A camera sits on a plate that slides in a receiver. If the user forgets the clamp, this part must still keep the plate from sliding out.

Heights are from the plate's underside, which lies on the receiver's floor. Depths are from the inner face of the plate's left leg, positive into the leg.
- The leg has a rebate 3.6 deep and 2.5 high, and a ramp at the end that enters first. With the clamp open, the plate can shift 0.8 mm to the left.
- The floor is 5 mm thick, with a pocket right through it: 5.6 mm along the plate, from depth −2.9 to 6.6, with its corners rounded to 1.5 mm. Underneath it is open, but for one corner.
- A push button's stem, with an M2 thread, comes from the left at height −2.4. A spring of 2 to 3 N pulls it outward; the stroke is 2.5 mm.
- Load along the plate: 130 N, a 4.5 kg camera pointing straight up, with a threefold jolt.
- Needed: 20,000 a year.

Seen along the plate, the part has one constant outline: a body in the pocket with a tooth on top. So I saw it 5 mm long from an extruded 6063 section, tap one M2 hole and anodise it. No die-casting tool is needed for so small a piece.

The body is 5.8 mm wide and stays 0.15 mm below the leg and 0.3 mm above the floor's underside, so it slides freely. Nothing under it holds it up: it hangs on the button's stem, so the thread needs threadlocker.

The spring draws the body's square edges against the pocket's rounded corners, 0.6 mm short of the pocket's end. There the tooth rises 2.2 mm and stands 2 mm inside the leg. A stroke of 2.5 mm draws it out with 0.5 to spare. If the loose plate has shifted to the left, 1.2 mm of the tooth is left in the leg.

As drawn, that isn't safe. The camera's pull moves the body 0.3 mm along the plate, to the pocket's side, and on the way the round corner can push it back by 0.9 mm, to depth 5.1. Only 0.3 mm of the tooth then holds the loose plate, with 197 MPa on its side: that is about the yield point of 6063, and the plate can slip past. So the part misses its need and must change. The body's outer face goes 0.6 mm further out, its two upright edges get 1.6 mm chamfers, and a counterbore 2.6 mm wide and 0.6 mm deep keeps the stem's shoulder where it is. The face then lies flat on the pocket's end, clear of the rounds, and the tooth still stands 2 mm inside the leg. The pull no longer pushes it back, so 1.2 mm holds the shifted plate, with 49 MPa, which 6063 bears.

The camera's pull acts across the tooth, and the pocket's side takes it, not the button's stem. The tooth joins the body over 1.8 × 5 mm, so 130 N gives 14 MPa in shear.

The plate brings its own ramp, so the tooth can have square edges. The thread runs through the whole 5.8 mm body.

The model, in OpenSCAD:

```openscad
// Safety pawl. Stands in the plate's rebate until the button pushes it out of it, toward the plate's middle.
// x is measured from the plate's middle: the left leg's inner face lies at x = -16, and depth into the leg runs toward -x.
// z = 0 is the plate's underside.

$fn = 96;
eps = 0.3;

PLATE_CHANNEL = 32;
RECEIVER_T = 5;
SAFETY_Z = -2.4;
PAWL_X = [-22, -16.2];
PAWL_W = 5;
PAWL_H = 2.2;
PAWL_BITE = 2;
PAWL_THREAD = 2;  // M2, tapped through

PAWL_TIP = -PLATE_CHANNEL / 2 - PAWL_BITE;
PAWL_SECTION = [
    [PAWL_X[0], 0.3 - RECEIVER_T], [PAWL_X[1], 0.3 - RECEIVER_T],
    [PAWL_X[1], 0.15], [PAWL_TIP + 3, 0.15], [PAWL_TIP + 3, PAWL_H],
    [PAWL_TIP, PAWL_H], [PAWL_TIP, -0.15], [PAWL_X[0], -0.15]
];

// An outline in x and z, drawn out to both sides along y.
module across(points, half) {
    rotate([90, 0, 0])
        linear_extrude(height = 2 * half, center = true)
            polygon(points);
}

// Threads stand at their major diameter.
module pawl_bore() {
    translate([PAWL_X[0] - eps, 0, SAFETY_Z])
        rotate([0, 90, 0])
            cylinder(d = PAWL_THREAD, h = PAWL_X[1] - PAWL_X[0] + 2 * eps);
}

module pawl() {
    difference() {
        across(PAWL_SECTION, PAWL_W / 2);
        pawl_bore();
    }
}

pawl();
```
